An electronics box, 800 mm wide and 25 kg with its contents, rides on two of these beams, laid across a robot's frame under the box's front and rear edges. The frame's two rails are 30 mm square slotted profile (slot 8) with centres 200 mm to each side of the middle, the box floor lies 30 mm above the rails and is fastened at the same two places, and under the rear beam hang two hose strainers, each by two M6 screws at 308 and 372 mm from the middle. Allow for 3 g on rough ground and for rinsing water; ten beams a year.

The gap is 30 mm and the rails are 30 mm profile, so the same bar fits, in 6063, sawn and drilled. Its own slot takes the strainers' M6 nuts at any position, so the front and rear beams are one part.

Each beam carries half the box: 25 × 9.81 × 3 / 2 = 368 N over 800 mm. The 200 mm overhang beyond a rail then bends it with 9 N m. The section modulus is about 2.4 cm³, so the stress is near 4 MPa.

Two 6.6 mm holes, 400 mm apart, let one M6 screw at each rail clamp box, beam and rail together. They run down the middle of the slots, where they cut only the core near the neutral axis. The bar is 794 mm long, which leaves 3 mm at each end for a cap, flush with the box. The caps cover the sawn ends but don't keep water out: it gets in along the open slots, and the caps then hold it in the top slot and, 4 mm deep, in the two side slots. Each cap must be drilled through, 4 mm wide, at the lowest point of these three slots before it is fitted, so that the water drains.

The model, in CadQuery:

```python
"""Cross member. It runs along z from one end at z = 0, so the robot's middle is at z = 397; +x is up."""

import cadquery as cq

CLEAR = {3: 3.4, 4: 4.5, 5: 5.5, 6: 6.6, 8: 9, 10: 11}
RAIL_Y = 200
PROFILE = 30
SLOT = 8.2
SLOT_LIP = 2.2
CORE_D = 6.8
CROSS_L = 794


def about(size, centre=0):
    return centre - size / 2, centre + size / 2


HALF = PROFILE / 2
SLOT_SIDE = [(SLOT / 2, HALF), (SLOT / 2, HALF - SLOT_LIP), (8.25, HALF - SLOT_LIP), (8.25, 10), (4.25, 6)]
PROFILE_FACE = [(HALF - 1, HALF)] + SLOT_SIDE + [(-x, y) for x, y in SLOT_SIDE[::-1]] + [(1 - HALF, HALF)]
PROFILE_LINE = [(x * c - y * s, x * s + y * c) for c, s in ((1, 0), (0, 1), (-1, 0), (0, -1)) for x, y in PROFILE_FACE]
cross = about(2 * RAIL_Y, CROSS_L / 2)
m = 6

bar = (
    cq.Workplane("XY")
    .polyline(PROFILE_LINE)
    .close()
    .moveTo(0, 0)
    .circle(CORE_D / 2)
    .extrude(CROSS_L)
)
cross_holes = (
    cq.Workplane("YZ")
    .pushPoints([(0, z) for z in cross])
    .circle(CLEAR[m] / 2)
    .extrude(HALF, both=True)
)

result = bar.cut(cross_holes)
```
